Once a transformer's core is built through its coil, the coil is still loose sideways. One piece on each side has to jam it.

- Gap: between the taped coil, 44.25 mm from the centreline, and the core's leg at 50 mm. It is 90 mm deep, front to back, and the coil is 72.4 mm high. Winding tension changes the gap by some tenths from coil to coil.
- The piece is driven in from the front and must not cut the glass tape.
- Load: the coil weighs about 2.5 kg and sees 3 g in transport, so 74 N.
- It lies between a live winding and earthed iron.
- Up to 105 °C; varnished in place.

Make 4,000 a year.

An insulator that can be trimmed at the bench suits a gap that varies with each coil. Laminated pressboard pares easily, gives a little when driven, and takes up varnish, which then locks it. It is sawn from a strip, so no tool is needed.

The finished thickness is the gap, nominally 5.75 mm. The strip starts a little thicker, and each piece is pared until it drives tight. It runs the full 90 mm depth of the core, so the coil is backed along most of its straight side.

The height is 50 mm. Without the bevelled end that gives 80 x 50 = 4,000 mm² of contact for 74 N, a pressure of under 0.02 MPa, so full height isn't needed.

The leading end is bevelled on both faces, 2 mm each over the last 10 mm. The nose is then 1.75 mm thick: it enters the gap easily and rides over the tape instead of digging in. The bevel is on the strip before sawing, so each cut yields a piece that needs only paring.

The model, in OpenSCAD:

```openscad
// Wedge.

$fn = 96;

CORE_W = 150;
LEG = CORE_W / 6;  // outer legs, yokes and the width of a window
TONGUE = 2 * LEG;
STACK = 90;
// the layers with 0.12 of enamel, papers of 0.13 and a tenth for bulge
PRIMARY_BUILD = 9;
SECONDARY_BUILD = 8;
FORMER_T = 1;
BARRIER_T = 0.5;
WRAP_T = 0.5;
BORE = [TONGUE + 0.5, STACK + 0.5, 0.6];  // EI bobbin 150
FORMER = [BORE[0] + 2 * FORMER_T, BORE[1] + 2 * FORMER_T, BORE[2] + FORMER_T];
PRIMARY = [FORMER[0] + 2 * PRIMARY_BUILD, 114, 12];  // it bows at the free ends
WRAP = [PRIMARY[0] + 2 * (BARRIER_T + SECONDARY_BUILD + WRAP_T), 158, 35];
WEDGE_T = TONGUE / 2 + LEG - WRAP[0] / 2;  // pared to suit each coil and driven tight; drawn at the size of the gap
WEDGE_H = 50;
WEDGE_NOSE = [10, 2];  // lead-in

module wedge() {
    x = WEDGE_T / 2;
    y = STACK / 2;
    linear_extrude(height = WEDGE_H, center = true)
        polygon([
            [-x, -y],
            [x, -y],
            [x, y - WEDGE_NOSE[0]],
            [x - WEDGE_NOSE[1], y],
            [-x + WEDGE_NOSE[1], y],
            [-x, y - WEDGE_NOSE[0]]
        ]);
}

wedge();
```
